Design the hub of a driven wheel for a small indoor robot. A soft tread is moulded directly onto it afterwards.

Datum: the wheel's inner face, on the axle.
- The finished wheel is 75 mm in diameter and 26 mm wide. The tread needs at least 6 mm of thickness and must not creep sideways.
- The gearbox's shaft is 10 mm. Its 15 mm shoulder lies at the datum, and its end is 14.5 mm further out, with an M4 thread in it.
- The shaft carries a key 3 mm wide and 10 mm long with round ends, standing 1.2 mm out of the shaft.
- A fixed cover runs 2.5 mm outside the wheel, so nothing may stand proud of the outer face.
- Peak torque is 2.4 N m in both directions. Shocks reach 300 N at the tread.
- 4,000 a year.

Bore and rim must run true to each other, so the hub is turned from 6061-T6 with both cut in one chucking.

The rim is 61 mm across, which leaves 7 mm for the tread. Two grooves, 3 mm wide and 0.8 mm deep, hold the tread sideways. They run right round, so they can't drive it: at 2.4 N m the tread pulls on the rim with 79 N, and a smooth rim would leave that to the bond alone. So the 9 mm between the grooves carry a straight knurl of 192 teeth, at 1 mm pitch and 0.4 mm deep. The pull spreads over 192 × 0.4 × 9 = 691 mm² of tooth, or 0.11 MPa. The knurl is rolled in the same chucking, before the bore is finished, on a band turned to about 60.7 mm, so that its crests rise to 61 mm.

The shaft ends 14.5 mm from the inner face, so a dish 11 mm deep brings the hub's floor down to 15 mm. An end washer therefore bears on the hub, not the shaft, and draws it firmly onto the shoulder. Washer and screw head stay well inside the dish.

The keyway is 3 mm wide and 1.4 mm deep. At 2.4 N m the key pushes with 480 N on 1.2 × 7 mm, or 57 MPa, which this alloy carries easily. Three 12 mm holes pass through the floor. The dish's wall leans slightly and leaves a rim about 5 mm thick.

The model, in build123d:

```python
"""Wheel hub. The origin is on the axle, in the middle of the width: the inner face is at z = -13, and +z points outward."""

import math
from build123d import *

def polar(radius, angle, about=(0, 0)):
    return about[0] + radius * math.cos(math.radians(angle)), about[1] + radius * math.sin(math.radians(angle))


LEAD_IN = 0.5
WHEEL_W = 26
HUB_D = 61
DISH_D, DISH_FLOOR_D, DISH_DEEP = 51, 48, 11
HUB_HOLE_D, HUB_HOLES = 12, [polar(16.5, 60 + 120 * k) for k in range(3)]
HUB_GROOVES, HUB_GROOVE_W, HUB_GROOVE_DEEP = (-6, 6), 3, 0.8  # they hold the tread sideways
KNURL_TEETH, KNURL_DEEP, KNURL_OVER = 192, 0.4, 0.05  # the knurl drives the tread; the last is how far over the rim its square cutters are centred
WHEEL_UNIT = dict(ratio=5, size=42, round=False, gear=40, motor=68, pilot=30, circle=46, screw=4, shaft=10, collar=15, shoulder=13, tip=27.5, key=(3, 10, 1.8, 1.4), bearing=(24, 5))


def outline(corners, plane=Plane.XY, inset=0):
    """A closed outline through corners (u, v) or (u, v, radius)."""
    with BuildSketch(plane) as sketch:
        with BuildLine():
            Polyline([c[:2] for c in corners], close=True)
        make_face()
        for u, v, radius in [c for c in corners if len(c) > 2]:
            fillet(sketch.vertices().sort_by_distance((u, v, 0))[0], radius)
        if inset:
            offset(amount=-inset, kind=Kind.INTERSECTION)
    return sketch.sketch


def turned(*corners):
    """A body of revolution about z, from corners (r, z)."""
    with BuildPart() as body:
        revolve(outline(corners, Plane.XZ), Axis.Z)
    return body.part


def holes(points, d, plane=Plane.XY):
    with BuildSketch(plane) as sketch:
        with Locations(points):
            Circle(d / 2)
    return sketch.sketch


def keyway(unit, length):
    """A hub's keyway to DIN 6885."""
    width, _, _, deep = unit["key"]
    return Box(unit["shaft"] / 2 + deep, width, length, align=(Align.MIN, Align.CENTER, Align.CENTER), mode=Mode.PRIVATE)


def hub_rim():
    """The hub's outer edge from the inner face to the outer one, as (r, z)."""
    r, half, w = HUB_D / 2, WHEEL_W / 2, HUB_GROOVE_W / 2
    return [(r, -half), *[c for z in HUB_GROOVES for c in ((r, z - w), (r - HUB_GROOVE_DEEP, z - w), (r - HUB_GROOVE_DEEP, z + w), (r, z + w))], (r, half)]


half, bore = WHEEL_W / 2, WHEEL_UNIT["shaft"] / 2
with BuildPart() as hub:
    add(turned((bore + LEAD_IN, -half), *hub_rim(), (DISH_D / 2 + LEAD_IN, half), (DISH_D / 2, half - LEAD_IN), (DISH_FLOOR_D / 2, half - DISH_DEEP), (bore, half - DISH_DEEP), (bore, LEAD_IN - half)))
    extrude(holes(HUB_HOLES, HUB_HOLE_D), half, both=True, mode=Mode.SUBTRACT)
    add(keyway(WHEEL_UNIT, WHEEL_W), mode=Mode.SUBTRACT)
    # The knurl's gaps, which run out into the grooves
    with BuildSketch(Plane.XY.offset(HUB_GROOVES[0])):
        with PolarLocations(HUB_D / 2 + KNURL_OVER, KNURL_TEETH):
            Rectangle(math.sqrt(2) * (KNURL_DEEP + KNURL_OVER), math.sqrt(2) * (KNURL_DEEP + KNURL_OVER), rotation=45)
    extrude(amount=HUB_GROOVES[1] - HUB_GROOVES[0], mode=Mode.SUBTRACT)

result = hub.part
```
